Each arm of a crop-spraying drone carries one rotor at its end. Design the beam between the folding hinge and the motor mount. Distances run from its inner end.

- Hinge socket: bore 30.15 mm, gripping the first 51 mm; a level M3 cross bolt at 25 mm stops twist.
- Rotor axis at 456 mm, upright. Two clamps with 30 mm bores, each 10 mm long, sit 36 mm either side of it.
- A 3 mm dowel enters from above at 420 mm and sets the rotor upright.
- Three motor leads with a 13 mm round plug run inside and leave downward at 474 mm, through a bush for a 16 mm hole.
- Thrust: 95 N upward at the rotor axis.
- Light and cheap; the shop does no composite work. 360 a year, used outdoors in chemical drift.

Socket and clamps ask for 30 mm outside, and the leads want a hollow beam, so this is a drawn tube. I choose 6061-T6 with a 1.5 mm wall. At the socket's mouth the moment is 95 N × 405 mm = 38.5 N m, which gives 42 MPa on 912 mm³. The rotor rises about 2.2 mm. The tube weighs 180 g; carbon would be lighter, but dearer, and outside the shop's trade.

It is 497 mm long and ends flush with the outer clamp. The 3.1 mm cross-bolt hole runs level, through the sides, where bending stress is least. The 16 mm lead hole is cut in the lower wall only, between the clamps, where little bending is left. The 3.05 mm dowel hole is in the upper wall only. Sawing and one drilling jig make it, and the jig keeps the dowel square to the cross bolt, so that every rotor stands upright.

The model, in build123d:

```python
"""Arm tube."""

from build123d import *

UP = (Align.CENTER, Align.CENTER, Align.MIN)
DOWN = (Align.CENTER, Align.CENTER, Align.MAX)
FLANGE_FRONT = -1
PEG_X = 24
PEG_HOLE = 3.1
TUBE_D, TUBE_WALL, TUBE_L = 30, 1.5, 497
MOTOR_X, LEAD_X, LEAD_HOLE = 455, 18, 16  # the motor's plug passes this hole
DOWEL_HOLE = 3.05
SADDLE_X = 36

with BuildPart() as tube:
    with BuildSketch(Plane.YZ):
        Circle(TUBE_D / 2)
        Circle(TUBE_D / 2 - TUBE_WALL, mode=Mode.SUBTRACT)
    extrude(amount=TUBE_L)
    with Locations(Plane.XZ * Pos(PEG_X - FLANGE_FRONT, 0)):
        Hole(PEG_HOLE / 2)
    with Locations((MOTOR_X + LEAD_X - FLANGE_FRONT, 0, 0)):  # the motor leads leave here
        Cylinder(LEAD_HOLE / 2, TUBE_D, align=DOWN, mode=Mode.SUBTRACT)
    with Locations((MOTOR_X - SADDLE_X - FLANGE_FRONT, 0, 0)):  # drilled in one jig with the cross bolt's hole
        Cylinder(DOWEL_HOLE / 2, TUBE_D, align=UP, mode=Mode.SUBTRACT)

result = tube.part
```
